When a rider's strap fails, the spreader bar swings over and hits the trolley's frame. We want a pad in the bar's edge to soften that.

The bar has two 8 mm core plates side by side between two outer plates. Each core carries one pad per arm, and you may shape the core's edge to hold it. The core's rim is 9.5 mm deep there, and a 5.5 mm screw hole crosses it 110 mm from the pivot, measured along the bar.

At the stop, the frame's flat face lies 4.5 mm from the bar's edge at 85 mm along and 6.2 mm at 150 mm. It extends from 85 to 150 mm. Screw heads on it, 2.75 mm high, lie under the outer plates and mustn't be struck.

Two pads share 3.1 kN. Outdoor use, 160 pads a year.

EPDM stands up to weather, and sheet 8 mm thick matches the core, so a laser can cut the whole pad from its outline and no mould is needed. The outer plates then shut it in sideways.

The pad runs from 94 to 141 mm. Its face slopes with the frame's face, so it lands flat over its whole length. Less the rounded corners, two pads offer about 44 × 16 mm, which puts 3.1 kN at 4.4 MPa. I choose 80 Shore A and expect about 1 mm of give, to be tested. The bar has roughly 2 mm before it meets the screw heads.

Two dovetail feet hold the pad without glue. They are 6 mm wide at the neck, about 8 at their widest and 4 high, which leaves 5.5 mm of the core's rim. At 99 and 136 mm they stand clear of the screw hole at 110.

CAD program (CadQuery, mm):

```python
"""Swing buffer."""

import math
import cadquery as cq

LEAN = 45
SLANT = math.cos(math.radians(LEAN))
PLATE_T = 8
BEAM_T = 13
INNER_B = 15.5  # the inner beam's face toward the wheel
BEAM_GAP = 56
OUTER_B = INNER_B + 2 * BEAM_T + BEAM_GAP  # the outer beam's outside
PIVOT_RISE = 69  # above the rail's centre
BAR_BASE = 51
SWING = 43.5
BUFFER_X, BUFFER_FEET_X = (94, 141), (99, 136)
FOOT_NECK, FOOT_W, FOOT_H, FOOT_R = 6, 10, 4, 1.5


def buffer_feet():
    """The dovetails of one buffer, which reach into a core from its straight edge."""
    foot = (
        cq.Workplane("XY")
        .polyline([(FOOT_NECK / 2, 0), (FOOT_W / 2, FOOT_H), (-FOOT_W / 2, FOOT_H), (-FOOT_NECK / 2, 0)])
        .close()
        .extrude(PLATE_T)
        .edges("|Z and >Y")
        .fillet(FOOT_R)
    )
    left, right = [foot.translate((x, BAR_BASE, 0)) for x in BUFFER_FEET_X]
    return left.union(right)


# Shut in between the spreader's plates. Its face is where the outer beam lies at the end of the swing
cos, sin = math.cos(math.radians(SWING)), math.sin(math.radians(SWING))
face = [(x, (OUTER_B / SLANT - PIVOT_RISE - x * (cos - sin)) / (cos + sin)) for x in BUFFER_X]
buffer = (
    cq.Workplane("XY")
    .polyline(face + [(x, BAR_BASE) for x in BUFFER_X[::-1]])
    .close()
    .extrude(PLATE_T)
    .edges("|Z")
    .sort(lambda e: e.Center().y)[:2]
    .fillet(FOOT_R)
    .union(buffer_feet())
)

result = buffer
```
